The highest jet of a diffusion pump leaves through a 1.3 mm gap under a cap, and this ring closes the chimney below the cap and sets that gap. Taking the chimney's mouth as datum, the tube is 32 mm outside and 29 mm in bore, an 8 mm aluminium tie rod runs up its axis, and the cap's crown rests 11 mm up, with a wall that flares by 25° and is 36.9 mm inside at 3 mm up. A hand-tightened nut on the rod presses cap, ring and tube together, vapour at about 250 °C must reach the gap freely from the tube, and the pieces separate for cleaning; 200 sets a year.

All the clamping force passes through this ring, and so does all the vapour for the top jet. The middle therefore carries a hub, and the holes surround it. I turn it from 6061, which grows with the aluminium rod, then drill it.

- **Lip:** 34 mm across and 3 mm thick. It rests on the tube's edge, and its upper corner stands 1.3 mm from the cap, measured square to the cap's wall.
- **Hub:** 12 mm across and 8 mm high, which puts the cap at 11 mm and leaves the vapour a way outward beneath it. An 8.2 mm bore passes the rod.
- **Vapour holes:** seven of 7 mm on a 19.4 mm circle. They just clear the hub, by 0.2 mm, and leave 1.4 mm webs. Their 269 mm² is nearly twice the gap's 144 mm², so the gap governs the flow.
- **Spigot:** 28.4 mm across and 5 mm long, with 0.3 mm play all round in the tube, so it lifts out by hand.

The model, in CadQuery:

```python
"""Top ring."""

import cadquery as cq

PLAY = 0.2
WALL = 1.5
ROD_D = 8
TOP = (32, 577, ROD_D, 1.3, 25, 7, 7, 19.4)
RING_IN, LIP, HUB_TOP, LEDGE, TUBE_PLAY = 5, 3, 11, 1, 0.3
NUT_D = 12


def spigot(tube):
    """What enters a drawn jet tube at its least bore."""
    return tube - 2 * (WALL + TUBE_PLAY)


tube, _, above, _, _, count, hole, circle = TOP

result = (
    cq.Workplane("XY", origin=(0, 0, -RING_IN))
    .circle(spigot(tube) / 2)
    .extrude(RING_IN)
    .faces("<Z")
    .edges()
    .chamfer(0.3)
    .faces(">Z")
    .workplane()
    .circle(tube / 2 + LEDGE)
    .extrude(LIP)
    .faces(">Z")
    .workplane()
    .circle(max(above + 2 * LEDGE, NUT_D) / 2)
    .extrude(HUB_TOP - LIP)
    .faces(">Z")
    .workplane()
    .hole(ROD_D + PLAY)
    .faces(">Z")
    .workplane()
    .polarArray(circle / 2, 180 + 180 / count, 360, count)
    .hole(hole)
)
```
